- Heat-sink half of a pluggable optical module's housing; 200,000 a year, 0 to 70 C. It must shield 25 Gb/s circuits.
- Datum: x from the cage shoulder inward, z from the heat-sink face. Body 18.35 wide, tip x 52.4.
- Cage tab: 10.6 wide, 1.2 high, stopping at x 48.2. Side flaps catch at x 18.6 with up to 125 N; a release knob, z 3.05 to 5.45, passes there.
- Mating half: seam at z 1.2, at the nose z 6.8. M1.6 x 5 screws enter from it at (-5.9, ±6.6) and leave into it at (42.05, ±7.3).
- Board: z 5.25 to 6.25, 11.7 wide, then 14.6 from x 23.3 to 39.2; pushed with 60 N.
- Port flange: 14.3 wide, x -9.2 to -8.1, adjustable ±0.25; 11.8 N.
- Fibre ribbon: 3.1 wide, z 3.6.
- Chips: 2 W, backs at z 4.95, x 31.2 to 33.2, y ±3.6, under a 0.5 pad.
- Two springs: 1.4 diameter, at y ±7.8, z 6.0, from x -3.8.
- Release arms: they slide along both sides from the nose to the knob, inner faces at y ±8.6 as far as x 11.6, then in to ±7.8.

Everything inside is located from this piece, and the yearly number pays for a die. I cast it in zinc and nickel plate it for a conducting seam. The inner features rise from a floor mostly 1.2 mm thick and draw straight up, with 1 degree of draft on the walls.

A pedestal ends at z 4.55, so the 0.5 pad is squeezed to 0.4 against the chips. The rim has a pocket with 0.1 play round the board, and its steps take the 60 N. The port's groove is 1.6 wide for a 1.1 flange, which gives the adjustment. Behind it a 2 mm bulkhead leaves a slot 3.7 wide at its foot for the ribbon, narrow enough to cut off waves below about 39 GHz. Being only 2 mm deep, it takes just some 10 dB off them at 25 GHz, so the emission test must show whether that shields enough.

The lower latch shoulders stand 1.75 high and stop 0.1 under the knob. The stop recess is 10.8 x 1.25, with 0.7 of metal over it. Front screws get 3.9 mm of thread in the side posts; the rear heads are sunk 0.1 below the heat-sink face.

The part in FreeCAD (millimetres):

```python
"""Cover. The heat-sink side: it carries the port, the springs and the board."""

import math

import FreeCAD as App
import Part
from FreeCAD import Vector

WIDTH, HEIGHT, TIP = 18.35, 8.5, 52.4
SIDE = WIDTH / 2
STOP_X, STOP_W, STOP_D = TIP - 4.2, 10.8, 1.25  # recess for the cage's stop tab
LATCH_X = STOP_X - 29.6  # shoulders for the cage's flaps
RIDE_L, RIDE_D = 0.8, 0.4  # a lifted flap rides out over this slope
DRAFT, EDGE_R, PLAY = 1, 0.3, 0.1
NOSE_X, SEAM_X, WALL_END = -14.8, -9.6, 43.7
SEAM_Z = 1.2
BAND_Z = 6.8
RIBS, RIB_PITCH, RIB_W, RIB_H, RIB_X = 6, 1.6, 0.9, 0.7, -10
WALL = 0.9
THIN_WALL = 0.7
ROOT_R = 0.3
COVER_X = NOSE_X + 0.2
NOSE_Y, GROOVE_Y, CHAMBER_Y, TROUGH_Y, BAY_Y = 6.2, 7.25, 5, 7.05, 6.75  # inner faces, front to rear
INNER_Y, FRONT_END, CHAMBER_Z = SIDE - WALL, 5.4, 0.9
BULKHEAD_X, BULKHEAD_T, BULKHEAD_GAP, BULKHEAD_Z = -3.6, 2, 3.7, 2.8  # its slot passes the fibres and cuts off below 39 GHz
BOSS_X, BOSS_Y, CROSS_END, LEDGE, LANE_GAP = 40.4, 5.6, 41.9, 0.6, 0.5  # rear bosses, cross walls and the board's seat
SCREW_X, SCREW_Y, HEAD_D, HEAD_H = -5.9, 6.6, 2.4, 0.5
SCREW_D = 1.6
SCREW_HOLE = 1.8
TAP_DRILL = 1.25
TAP_DEPTH = 5
DRILL_DEPTH = 5.6
SCREWS = [(SCREW_X, SCREW_Y), (SCREW_X, -SCREW_Y)]
REAR_SCREWS = [((BOSS_X + WALL_END) / 2, y) for y in (7.3, -7.3)]  # through the cover, beside the heat sink
HEAD_SEAT = HEAD_H + PLAY
STRIP = 0.4
ARM_Y = 9
REBATE_Y = ARM_Y - STRIP - PLAY
FINGER_X = 3.2
DIP_Y = 8.2
KNOB_Z, KNOB_W, KNOB_END = HEIGHT / 2, 2.4, 20.9
POCKET_Y, NOTCH_END = DIP_Y - STRIP - PLAY, KNOB_END + 0.3
SPRING_D = 1.4
SPRING_L = 7
SPRING_X = FINGER_X - SPRING_L
SPRING_Z = BAND_Z - PLAY - SPRING_D / 2
BED_Z = SPRING_Z - SPRING_D / 2 - PLAY / 2
PORT_Z = 3.6
GUIDE_H = 6.9
FLANGE_X = -9.2
FLANGE_END = -8.1
FLOOR_Z = PORT_Z - GUIDE_H / 2
PORT_SET = 0.25
GROOVE_X, GROOVE_END = FLANGE_X - PORT_SET, FLANGE_END + PORT_SET
BOARD_T = 1
BOARD_BACK = HEIGHT - 2.25
BOARD_FACE = BOARD_BACK - BOARD_T
BOARD_X, NECK_Y, WING_X, WING_Y, WING_END, BOARD_R = 3, 5.85, 23.3, 7.3, 39.2, 0.5
GATE_Y, EAR_X = BOSS_Y - PLAY, WALL_END + 2 * PLAY  # between the rear bosses, and behind them
LENS_X = 26.5
CHIP = (2, 3.4, 0.3)
CHIP_X = LENS_X + 5.7
CHIP_PAD_L = 3
CHIP_PAD_W = 8
CHIP_PAD_GAP = 0.4
CHIP_PAD_X = CHIP_X + 0.3
CHIP_BACK = BOARD_FACE - CHIP[2]

ORIGIN = Vector(0, 0, 0)
ACROSS = Vector(0, 1, 0)
UP = Vector(0, 0, 1)


def frustum(low, high):
    """A block between two rectangles, each given as (z, x0, x1, y)."""
    z0, a0, a1, a = low
    z1, b0, b1, b = high
    block = Part.makeWedge(a0, z0, -a, -b, b0, a1, z1, a, b, b1)
    block.rotate(ORIGIN, Vector(1, 0, 0), 90)
    return block


def span(z, x0, x1, y, height, taper=0):
    """A block between its ends, centred across the part, from a level."""
    inset = abs(height) * math.tan(math.radians(taper))
    near = (z, x0, x1, y)
    far = (z + height, x0 + inset, x1 - inset, y - inset)
    return frustum(near, far) if height > 0 else frustum(far, near)


def upright(edges):
    return [e for e in edges if e.BoundBox.ZLength > PLAY]


def board_outline(z):
    """The wings' shoulders take the push and pull of plugging."""
    half = [
        (BOARD_X, NECK_Y),
        (WING_X, NECK_Y),
        (WING_X, WING_Y),
        (WING_END, WING_Y),
        (WING_END, GATE_Y),
        (EAR_X, GATE_Y),
    ]
    points = [Vector(x, -y, z - BOARD_T) for x, y in half]
    points += [Vector(x, y, z - BOARD_T) for x, y in reversed(half)]
    board = Part.Face(Part.makePolygon(points + points[:1])).extrude(UP * BOARD_T)
    board = board.makeFillet(BOARD_R, upright(board.Edges))
    return max(board.Faces, key=lambda f: f.CenterOfMass.z).OuterWire


cover = span(0, RIB_X, TIP, SIDE, SEAM_Z)
cover = cover.makeFillet(EDGE_R, [e for e in upright(cover.Edges) if e.BoundBox.XMin > TIP - PLAY])

# Ribs: the one that ends at x = 0 is the cage shoulder; the strip at x = -10 only closes their row
ribs = [
    span(0, -RIB_W - k * RIB_PITCH, -k * RIB_PITCH, SIDE, -RIB_H, 3 * DRAFT)
    for k in range(RIBS)
]
shoulder = span(0, RIB_X, SEAM_X, SIDE, -RIB_H, 3 * DRAFT)
cover = cover.multiFuse(ribs + [shoulder])

# Floors under the receptacle
for x, y, z in ((GROOVE_END, GROOVE_Y, FLOOR_Z), (BULKHEAD_X, CHAMBER_Y, CHAMBER_Z)):
    cover = cover.cut(span(z, RIB_X, x, y, SEAM_Z))
for x0, x1, y in ((COVER_X, RIB_X, REBATE_Y), (RIB_X, FLANGE_END + WALL, GROOVE_Y + THIN_WALL)):
    cover = cover.fuse(span(FLOOR_Z, x0, x1, y, -FLOOR_Z - RIB_H))
cover = cover.removeSplitter()

# Front walls: flange groove, screw bosses and spring beds
front_h = BAND_Z - FLOOR_Z
lean = front_h * math.tan(math.radians(DRAFT))
groove_floor = (FLOOR_Z, GROOVE_X, GROOVE_END, GROOVE_Y)
groove = frustum(groove_floor, (BAND_Z, GROOVE_X - lean, GROOVE_END + lean, GROOVE_Y))
groove_parts = [frustum(groove_floor, (BAND_Z, GROOVE_X, GROOVE_END, GROOVE_Y + lean))]
for x, y, turn in (  # the draft opens round corners
    (GROOVE_END, GROOVE_Y, 0),
    (GROOVE_X, GROOVE_Y, 90),
    (GROOVE_X, -GROOVE_Y, 180),
    (GROOVE_END, -GROOVE_Y, 270),
):
    foot_point = Vector(x, y, FLOOR_Z)
    corner = Part.makeCone(0, lean, front_h, foot_point, UP, 90)
    corner.rotate(foot_point, UP, turn)
    groove_parts.append(corner)
groove = groove.multiFuse(groove_parts).removeSplitter()

front_walls = span(FLOOR_Z, COVER_X, FRONT_END, REBATE_Y, front_h, DRAFT)
for x0, x1, y in (
    (COVER_X - WALL, GROOVE_END, NOSE_Y),
    (COVER_X - WALL, FRONT_END + WALL, CHAMBER_Y),
    (BULKHEAD_X + WALL, FRONT_END + WALL, NOSE_Y),
):
    front_walls = front_walls.cut(span(FLOOR_Z, x0, x1, y, front_h, -DRAFT))
front_walls = front_walls.cut(groove)

spring_bed = Part.makeBox(
    FRONT_END - SPRING_X, SIDE - TROUGH_Y, HEIGHT, Vector(SPRING_X, TROUGH_Y, BED_Z)
)
cover = (
    cover.fuse(front_walls)
    .cut(spring_bed)
    .cut(spring_bed.mirror(ORIGIN, ACROSS))
    .cut(span(BOARD_BACK, BULKHEAD_X + PLAY, FRONT_END, TROUGH_Y, HEIGHT))
    .removeSplitter()
)

# One wall all round the circuit, with the board's pocket in its rim
wall_h = BOARD_BACK - FLOOR_Z
flare = wall_h * math.tan(math.radians(DRAFT))
wall = span(FLOOR_Z, BULKHEAD_X, WING_X, BAY_Y, wall_h, DRAFT).fuse(
    span(FLOOR_Z, NOTCH_END + WALL + PLAY, BOSS_X - PLAY, INNER_Y, wall_h, DRAFT)
)
for x, y in ((BULKHEAD_X + BULKHEAD_T, NECK_Y), (WING_X + LEDGE, WING_Y)):
    wall = wall.cut(
        span(BOARD_BACK, x - flare, WING_END - LEDGE + flare, y - LEDGE + flare, -wall_h, DRAFT)
    )
board_pocket = Part.Face(board_outline(BOARD_FACE).makeOffset2D(PLAY)).extrude(UP * BOARD_T)
cover = cover.fuse(wall).cut(board_pocket).removeSplitter()

# Slot for the fibres, and room for the field of the lanes
for x0, x1, y, z in (
    (BULKHEAD_X - WALL, 0, BULKHEAD_GAP / 2, BULKHEAD_Z),
    (WING_END - WALL, CROSS_END, GATE_Y, BOARD_FACE - LANE_GAP),
):
    cover = cover.cut(span(z, x0, x1, y, BOARD_BACK - z, -DRAFT))

# Lower latch shoulders
latch_y = POCKET_Y + PLAY / 2
latch_points = [
    Vector(x, y, SEAM_Z)
    for x, y in (
        (LATCH_X, latch_y),
        (NOTCH_END, latch_y),
        (NOTCH_END, SIDE),
        (LATCH_X + RIDE_L, SIDE),
        (LATCH_X, SIDE - RIDE_D),
    )
]
shoulders = Part.Face(Part.makePolygon(latch_points + latch_points[:1])).extrude(
    UP * (KNOB_Z - KNOB_W / 2 - PLAY - SEAM_Z)
)
cover = cover.multiFuse([shoulders, shoulders.mirror(ORIGIN, ACROSS)])

# Pedestal for the chips' pad
pedestal_h = CHIP_BACK - CHIP_PAD_GAP - SEAM_Z
foot = pedestal_h * math.tan(math.radians(2 * DRAFT))
pedestal_x = CHIP_PAD_X + PLAY
half_l = CHIP_PAD_L / 2 + PLAY + foot
half_w = CHIP_PAD_W / 2 + 2 * PLAY + foot
pedestal = span(SEAM_Z, pedestal_x - half_l, pedestal_x + half_l, half_w, pedestal_h, 2 * DRAFT)
cover = cover.fuse(pedestal).removeSplitter()
root = App.BoundBox(
    CHIP_PAD_X - CHIP_PAD_L, -NECK_Y, SEAM_Z - PLAY,
    CHIP_PAD_X + CHIP_PAD_L, NECK_Y, SEAM_Z + PLAY,
)
cover = cover.makeFillet(ROOT_R, [e for e in cover.Edges if root.isInside(e.CenterOfMass)])

# Stop recess and the floor over it
cover = cover.fuse(
    span(SEAM_Z, STOP_X - WALL, TIP, STOP_W / 2 + WALL, STOP_D + THIN_WALL - SEAM_Z)
).cut(span(0, STOP_X, TIP, STOP_W / 2, STOP_D))

# M1.6 threads at the front, screw seats at the rear
for x, y in SCREWS:
    for d, depth in ((TAP_DRILL, DRILL_DEPTH), (SCREW_D, TAP_DEPTH)):
        cover = cover.cut(Part.makeCylinder(d / 2, depth, Vector(x, y, BAND_Z - depth)))
for x, y in REAR_SCREWS:
    cover = cover.cut(Part.makeCylinder(SCREW_HOLE / 2, HEIGHT, Vector(x, y, 0)))
    cover = cover.cut(Part.makeCylinder(HEAD_D / 2 + PLAY, HEAD_SEAT, Vector(x, y, 0)))

result = cover.removeSplitter()
Part.show(result)
```
